We need the side wall of a watertight robot hull, 24 a year. Places are (y, z): y aft, z above the floor, in mm.

It closes a shell folded from 3.42 mm 5052 sheet. The shell's outer corners are (-493, 398), (-592, 362), (-592, 268), (-499, 175), (495, 175) and (495, 398), with outer bend radii of 8.4. A flat deck lies on the top edge.

At (-538, 310) a drive housing with a 62 mm spigot comes from outside and a gearbox flange from inside. Four M8 screws on a 40 mm radius, at 45 degrees, clamp the wall between them. A track frame bolts on outside with M8 at y = -250, -80, 90, 260 and 430, all at z = 215, and at (-460, 362), (-276, 360), (-13, 350), (297, 373) and (-500, 212). A bonded seal lies under the head of each of these screws and of the four at the drive, and a 93 x 2 mm O-ring in the housing's flange runs round outside those four.

The track's chain pulls with up to 950 N. It works in mud and is hosed down.

The wall has to seal the shell's edge all round and carry the track, so I make it a flat plate in the shell's own alloy and thickness, 5052 at 3.42 mm. Equal edges melt evenly when they are welded.

Its outline is the shell's outer profile, and it covers the shell's cut edge. Five corners have the 8.42 mm radius of the shell's bends, so the seam follows the metal. The upper rear corner stays square, because the rear wall ends there under the deck without a bend.

The spigot gets a 62.6 mm hole, 0.3 mm clear all round. The four gearbox screws and the ten track frame screws pass through 9 mm holes. None of these holes is tight by itself: the O-ring and the bonded seals keep the water out, so the wall must be flat and smooth where they lie. Spreading the frame over ten screws keeps the chain's pull from working on one spot of thin sheet.

Everything is a plain through cut, so a laser makes the piece in one go without tooling.

The model, in build123d:

```python
"""Hull side, drawn flat: X is the brief's y, Y is its z, and the thickness runs along Z."""

from math import asin, atan2, cos, degrees, dist, pi, radians, sin, tan
from build123d import *

def bolt_circle(radius, count, first=None):
    start = pi / count if first is None else radians(first)
    return [(radius * cos(start + 2 * pi * k / count), radius * sin(start + 2 * pi * k / count)) for k in range(count)]


def shifted(places, by):
    return [(u + by[0], v + by[1]) for u, v in places]


HULL_T = 3.42
CLEAR = {3: 3.4, 4: 4.5, 5: 5.5, 6: 6.6, 8: 9, 10: 11}  # ISO 273 clearance holes
HULL_BEND = 5
NOSE_Y, TAIL_Y = -592, 495
BELLY_Z, CHIN_Z, BROW_Z, LEDGE_Z = 175, 268, 362, 398
GLACIS_ANGLE = 20
GLACIS_TOP_Y = NOSE_Y + (LEDGE_Z - BROW_Z) / tan(radians(GLACIS_ANGLE))
LEDGE_END_Y = -418
TUB_CORNERS = [(LEDGE_END_Y, LEDGE_Z), (GLACIS_TOP_Y, LEDGE_Z), (NOSE_Y, BROW_Z), (NOSE_Y, CHIN_Z),
               (NOSE_Y + CHIN_Z - BELLY_Z, BELLY_Z), (TAIL_Y, BELLY_Z), (TAIL_Y, LEDGE_Z)]
HULL_BOLTS = [(-250 + 170 * k, 215) for k in range(5)]
PITCH = 38.1
SLAT_T = 3.1
KNUCKLE_D = 12.8
SLAT_UNDER = KNUCKLE_D / 2 - SLAT_T  # from the pin line out to the face that the wheels run on
CLEAT_H = 15
WHEEL_D = 90
DRIVE = (-538, 310)
SPACERS = [(-460, 362), (-276, 360), (-13, 350), (297, 373)]
WHEEL_Z = CLEAT_H + SLAT_T + WHEEL_D / 2
WHEEL_PITCH, WHEEL_COUNT = 182, 6
WHEELS = [(-382 + WHEEL_PITCH * k, WHEEL_Z) for k in range(WHEEL_COUNT)]
RAMP_STATIONS = [(68, 44), (190, 44)]
TEETH = 12
PITCH_R = PITCH / 2 / sin(pi / TEETH)
TOOTH_TOP = PITCH_R * cos(pi / TEETH) + SLAT_UNDER  # the chain's slats lie on the sprocket's teeth
PILOT_D = 62
GEAR_SCREWS = bolt_circle(40, 4)


def slope(a, b):
    return degrees(atan2(b[1] - a[1], b[0] - a[0]))


RAMP_ANGLE = slope(WHEELS[0], DRIVE) + degrees(asin((TOOTH_TOP - WHEEL_D / 2) / dist(WHEELS[0], DRIVE)))


def on_ramp(up, inside):
    return tuple(Vector(WHEELS[0]) + Vector(up, WHEEL_D / 2 - inside).rotate(Axis.Z, RAMP_ANGLE))[:2]


RAMP_POSTS = [on_ramp(*station) for station in RAMP_STATIONS]
HULL_POSTS = [*SPACERS, RAMP_POSTS[1]]  # the track frame's posts whose screws pass through this wall

with BuildPart() as side:
    with BuildSketch() as outline:
        Polygon(*TUB_CORNERS[1:], align=None)
        fillet(outline.vertices().sort_by_distance(TUB_CORNERS[-1])[1:], HULL_BEND + HULL_T)
    extrude(amount=HULL_T)
    with Locations(DRIVE):
        Hole((PILOT_D + 0.6) / 2)
    with Locations(*shifted(GEAR_SCREWS, DRIVE), *HULL_POSTS, *HULL_BOLTS):
        Hole(CLEAR[8] / 2)

result = side.part
```
